A tray's carrying handle ends in two round legs on a thin disc. This foot goes between each leg and the disc, so that the handle stands firm when it is pulled sideways.

- Leg: 6 mm rod with a flat end, tapped M4 up its middle.
- Disc: stainless sheet, 2 mm thick, with a 4.5 mm hole under each leg.
- Screw: M4 x 8, from below through the disc. At least 4 mm of it must engage in the leg.
- Load: up to 53 N of pull on each leg, and sideways tugs.
- Washed often, and touched by gloved hands, so no sharp rim.
- 200 a year, two on each tray.

Straight on the disc, a 6 mm leg over a 4.5 mm hole would bear on a ring only 0.75 mm wide and rock. The collar spreads that to 13 mm.

A counterbore of 6.1 mm, 2 mm deep, holds the leg upright. The 1 mm floor left below it has a 4.5 mm hole for the screw, and the leg's end clamps that floor on the disc. So the collar needs no fixing of its own. The screw spends 2 mm in the disc and 1 mm in the floor, and 5 mm remains for the leg.

The whole piece is 3 mm high, with a 1 mm chamfer round its top edge for gloves and cloths. It is turned, drilled, counterbored and parted off the bar, all from one end, in stainless 303 to match the wet surroundings.

CAD program (CadQuery, mm):

```python
"""Handle collar."""

import cadquery as cq

CLEARANCE = {2.2: 2.6, 2.5: 2.9, 2.9: 3.4, 3: 3.4, 4: 4.5, 5: 5.5}  # ISO 273 medium
HANDLE_D = 6
COLLAR_D, COLLAR_H, COLLAR_FLOOR = 13, 3, 1
COLLAR_BORE = HANDLE_D + 0.1


collar = (
    cq.Workplane("XY")
    .circle(COLLAR_D / 2)
    .extrude(COLLAR_H)
    .faces(">Z")
    .chamfer(1)
    .faces(">Z")
    .workplane(origin=(0, 0, COLLAR_H))
    .cboreHole(CLEARANCE[4], COLLAR_BORE, COLLAR_H - COLLAR_FLOOR)  # the handle's end clamps its floor
)

result = collar
```
